A removable sheet guard covers the wheels on the left of a floor machine. Its inner long side is open, and this part closes it and carries that edge. Heights are from the floor, lengths from the chassis' rear face.

- The chassis' side member has its top at 197 mm. Its outer face is flat up to 187 mm, where a corner of 10 mm radius begins.
- Four square bars, 25 mm wide, stick out from that face at 190, 710, 1,230 and 1,750 mm. Their tops are at 165.5 mm.
- The guard's top has its underside at 217 mm and starts 1 mm out from the member's face.
- The guard's folded ends have their inner faces at 115 and 1,817 mm, with a 3 mm inner bend radius.
- The guard must slide off outward.
- A person may step on it with 1,000 N.
- Two a year.

What's missing is a long, low wall from the bars up to the guard. A plain strip does it: 6 mm S235, laser-cut, 1,698 mm long and 51.5 high.

Its lower edge stands on the four bars at 165.5 mm. The strip overlaps the flat of the side member's face by 21.5 mm, which leaves room to weld it there. Its upper edge is at 217 mm, directly under the guard.

The guard starts 1 mm out, so it rests on 5 of the 6 mm. A step of 1,000 N over 100 mm of edge presses with only 2 N/mm².

The ends stop at 117 and 1,815 mm, 2 mm short of the guard's folds, so that it slides off without jamming. The upper corners have a 5 mm radius to clear the bends.

The model, in CadQuery:

```python
"""Low guard cheek, drawn lying flat: x is the length from the chassis' rear face, y the height from the floor."""

import cadquery as cq

OUTRIGGER, OUTRIGGER_Z = 25, 153
GUARD_T = 3
GUARD_REAR = 112
GUARD_FRONT = 1820
GUARD_LOW = 220
GUARD_CHEEK_T, GUARD_PLAY = 6, 2  # a guard lies on its cheek, bears a person's step there, and slides off outward


def guard_cheek(rear, front, top):
    """It stands on the outriggers and fills the guard's inner side."""
    foot, shift = OUTRIGGER_Z + OUTRIGGER / 2, GUARD_T + GUARD_PLAY
    length, height = front - rear - 2 * shift, top - GUARD_T - foot
    return (
        cq.Workplane("XY", origin=(rear + shift, foot, 0))
        .box(length, height, GUARD_CHEEK_T, centered=False)
        .edges("|Z")
        .edges(">Y")
        .fillet(GUARD_T + 2)
    )


result = guard_cheek(GUARD_REAR, GUARD_FRONT, GUARD_LOW)
```
